Background: a gantry's carriages slide on round, hard-anodised tracks, and no oil or grease is allowed near the glue they lay. This part is the sliding surface, and the wearing part.

- Track: 10 mm diameter. The neck that carries it takes up 60° of its circumference, centred 30° from straight down.
- Housing: bore 12 mm, 26 mm long, open over the neck. At each end it widens to about 13 mm for 2.1 mm. A groove runs along the bore, opposite the opening, about 2 mm wide in the middle and 2.7 mm at the ends. In four of a gantry's twelve housings the bore is 12.4 mm wide across the rail, so that the liner can float 0.2 mm each way.
- The part must stay put lengthwise and in rotation, and be changed by hand without screws or glue.
- Load: 70 N toward the track or 30 N away from it; speed up to 1.5 m/s, mostly 0.3 m/s.
- Some dust settles on the tracks.
- 6,000 a year are fitted, plus spares.

Without lubricant the sliding surface has to be a plastic that runs dry. Acetal filled with PTFE does, springs well enough to snap in, and is cheap to mould at 6,000 a year. The pressure is low: 70 N on 10 x 26 mm is 0.27 MPa. Times the speed, that is 0.08 MPa·m/s at 0.3 m/s, which this plastic bears dry, but 0.4 at 1.5 m/s, above the 0.3 or so that it bears for long. Full load at top speed must therefore stay brief. Wear in dust still has to be tested.

It is an open sleeve, 11.95 mm outside and 10.2 mm inside, which leaves 0.2 mm on the track. The 82° mouth clears the 60° neck by about 10° on each side, and the remaining 278° hold the track against lift.

The mouth also lets the sleeve close up. Its end rims are 12.8 mm across and start at 11.7 mm, so they enter the 12 mm bore, squeeze through and spring out in the recesses. In the wider bores they still stand 0.4 mm proud at the top. At the sides they stand 0.2 mm proud while the liner is centred; when it has floated fully across, that becomes 0.4 mm at one side and nothing at the other. A bead along the back sits in the housing's groove and stops rotation but for a few degrees, which the mouth's clearance allows.

Seven grooves 0.25 mm deep along the bore give dust somewhere to go. The mould parts at the axis, with a slide from each end for the bore.

The model, in build123d:

```python
"""Liner. An open sleeve along x with its mouth downward, dirt grooves inside, and a rim at each end that snaps into the housing.
Drawn with the mouth straight down; in the housing it is turned 31° about x, so that the mouth lies over the neck."""

import math
from build123d import *

EDGE = 0.5  # the bead stops this far short of each end
HOUSING_L = 26
LINER_D, LINER_BORE, LINER_RIM_D, LINER_RIM = 11.95, 10.2, 12.8, 2
LINER_NOSE_D, LINER_RAMP = 11.7, 1.4  # each rim begins smaller than the seat
LINER_KEY = 1.4
LINER_MOUTH = 82
LINER_GROOVES = 7
GROOVE_W = 1
GROOVE_DEPTH = 0.3

half, rim = HOUSING_L / 2, LINER_RIM_D / 2
step = (360 - LINER_MOUTH) / (LINER_GROOVES + 1)
mouth = LINER_RIM_D * math.tan(math.radians(LINER_MOUTH / 2))
with BuildPart() as part:
    with BuildSketch():
        Polygon((0, LINER_BORE / 2), (half - 0.3, LINER_BORE / 2), (half, LINER_BORE / 2 + 0.3), (half, LINER_NOSE_D / 2), (half - LINER_RAMP, rim),
                (half - LINER_RIM, rim), (half - LINER_RIM, LINER_D / 2), (0, LINER_D / 2), align=None)
        mirror(about=Plane.YZ)
    revolve(axis=Axis.X)
    with Locations((0, 0, LINER_D / 2)):
        Cylinder(LINER_KEY / 2, HOUSING_L - 2 * EDGE, rotation=(0, 90, 0))
    with BuildSketch(Plane.YZ):
        Polygon((0, 0), (-mouth, -LINER_RIM_D), (mouth, -LINER_RIM_D), align=None)
        with PolarLocations(LINER_BORE / 2 + GROOVE_DEPTH - GROOVE_W / 2 - 0.05, LINER_GROOVES, LINER_MOUTH / 2 - 90 + step, step * LINER_GROOVES):
            Circle(GROOVE_W / 2)
    extrude(amount=HOUSING_L, both=True, mode=Mode.SUBTRACT)

result = part.part
```
